- Purpose: to let an M10 bolt be tightened right through a hollow aluminium beam without pinching its walls together.
- Beam: square tube, 50 mm deep, 4 mm wall, 6061. It is drilled to suit the part, which is welded in at both faces.
- The faces must end flat, since saddles, plates and 20 mm washers seat on them.
- Bolt tension: up to 15 kN.
- Sea water, inside the beam too, which floods and drains; the welds must keep it out of the joint.
- 32 a year.

The part stands in for the solid metal that the beam lacks, so its length is the beam's depth, 50 mm. It is 6061-T6, to weld to the beam.

An 11 mm bore passes the bolt. The outside is 22 mm, and both ends carry a 2 mm chamfer, which makes the groove for a weld that can be dressed flush. As the beam floods, each weld must also melt through the 2 mm of wall below the groove; one that only fills the groove leaves a crevice open to the water inside. Even before the weld fills that groove, the end face is a ring from 11 to 18 mm, or 159 mm². At 15 kN it sees 94 MPa, below the 110 MPa or so at which the heated metal yields.

It is faced to length from thick tube and chamfered on a lathe, which keeps both ends square to the bolt.

The model, in build123d:

```python
"""Crush sleeve M10."""

from build123d import *

ON = (Align.CENTER, Align.CENTER, Align.MIN)
BEAM = 50
CRUSH_D, CRUSH_BORE, WELD_CHAMFER = {8: 18, 10: 22, 16: 32}, {8: 9, 10: 11, 16: 18}, 2  # sleeves where screws pass them, welded in and dressed flush


def section(points):
    """The half section (radius, z) of a round piece."""
    with BuildSketch(Plane.XZ) as half:
        Polygon(*points, align=None)
    return half.sketch


def turn(outside, inside=None):
    """Revolves the outside and the inside profile, both given with z rising."""
    inside = inside or [(0, outside[0][1]), (0, outside[-1][1])]
    revolve(section([*outside, *inside[::-1]]), Axis.Z)


def pierce(points, d, depth, z=0):
    with Locations(*[(x, y, z) for x, y in points]):
        Cylinder(d / 2, depth, align=ON, mode=Mode.SUBTRACT)


def bar(d, length, edge=0.5, z=0):
    """The profile of a plain diameter with both edges broken; a negative edge gives a bore."""
    return [(d / 2 - edge, z), (d / 2, z + abs(edge)), (d / 2, z + length - abs(edge)), (d / 2 - edge, z + length)]


size = 10

with BuildPart() as sleeve:
    turn(bar(CRUSH_D[size], BEAM, WELD_CHAMFER))
    pierce([(0, 0)], CRUSH_BORE[size], BEAM)

result = sleeve.part
```
